- Connects a pivot pin to a flat-ended link in a door closer arm. The link swings about the pin and also tilts a few degrees about a cross rivet.
- From the pin's axis: the cross rivet, 4 mm thick, lies 16 mm away and square to the pin.
- On the pin sit two plastic bushes, pushed in from either end. Their sleeves are 10.1 mm across and 5.3 mm long each, with 1.9 mm flanges outside. Toward the link each sleeve has a nose, out to 6.5 mm from the pin's axis. It fills the throat where the eye narrows into the legs, backs the pin under a push and keeps the bush from turning.
- The link's end is 3 mm thick and comes to 9.5 mm from the pin's axis.
- One of the two places is a channel with walls 15.1 mm apart and its floor 9.5 mm from the pin's axis. The flanges must fit in there too.
- 400 N, push and pull, along the link.
- Two per arm: 400,000 a year. Black, indoors.

One strip wrapped round the bushes gives both the eye and the two legs, with no weld. It is 2 mm S235, pierced and blanked in a die, then wrapped over a mandrel.

The eye is 10 mm, a 0.1 mm press on the sleeves. The strip is 11 mm wide, so the sleeves don't meet in the middle, and with both flanges it takes 14.8 of the channel's 15.1 mm. From the eye the strip closes in at about 41° and bends back, at an inside radius of one thickness, into legs 3 mm apart. They are parallel from 7.4 mm out, before the link's end begins.

A pull tries to straighten that step. Each side carries 200 N over a 3.5 mm offset, so at most 700 / 7.3 mm³ = 96 MPa. The rivet holes are 4.1 mm, for an easy fit, and the legs end in full rounds.

The model, in CadQuery:

```python
"""Clip."""

from math import acos, atan2, cos, hypot, sin
import cadquery as cq

CLIP_T, CLIP_W, CLIP_R, EYE_D = 2, 11, 2, 10
REACH = 16  # from a pin to its cross rivet
RIVET_HOLE = 4.1
TUBE_WALL = 1.5
FLAT_T = 2 * TUBE_WALL
GRIP = FLAT_T + 2 * CLIP_T
EYE_MID, BEND_MID, LEG_MID = (EYE_D + CLIP_T) / 2, CLIP_R + CLIP_T / 2, (GRIP - CLIP_T) / 2
THROAT = acos((LEG_MID + BEND_MID) / hypot(EYE_MID + BEND_MID, CLIP_T)) - atan2(CLIP_T, EYE_MID + BEND_MID)


def clip_body(offset):
    """The filled clip, its outline offset outward from the middle of the strap."""
    eye = EYE_MID + offset
    eye_x, eye_y = eye * sin(THROAT), eye * cos(THROAT)
    throat_x, throat_y = eye_x + CLIP_T * cos(THROAT), eye_y - CLIP_T * sin(THROAT)
    bend_x = (EYE_MID + BEND_MID) * sin(THROAT) + CLIP_T * cos(THROAT)
    leg_y = LEG_MID + offset
    return (
        cq.Workplane("XY")
        .moveTo(eye_x, -eye_y)
        .threePointArc((-eye, 0), (eye_x, eye_y))
        .lineTo(throat_x, throat_y)
        .tangentArcPoint((bend_x, leg_y), relative=False)
        .lineTo(REACH + CLIP_W, leg_y)
        .lineTo(REACH + CLIP_W, -leg_y)
        .lineTo(bend_x, -leg_y)
        .tangentArcPoint((throat_x, -throat_y), relative=False)
        .close()
        .extrude(CLIP_W / 2, both=True)
    )


side_profile = (
    cq.Workplane("XZ")
    .slot2D(2 * REACH + CLIP_W, CLIP_W)
    .moveTo(REACH, 0)
    .circle(RIVET_HOLE / 2)
    .extrude(EYE_D, both=True)
)

clip = clip_body(CLIP_T / 2).cut(clip_body(-CLIP_T / 2)).intersect(side_profile)

result = clip
```
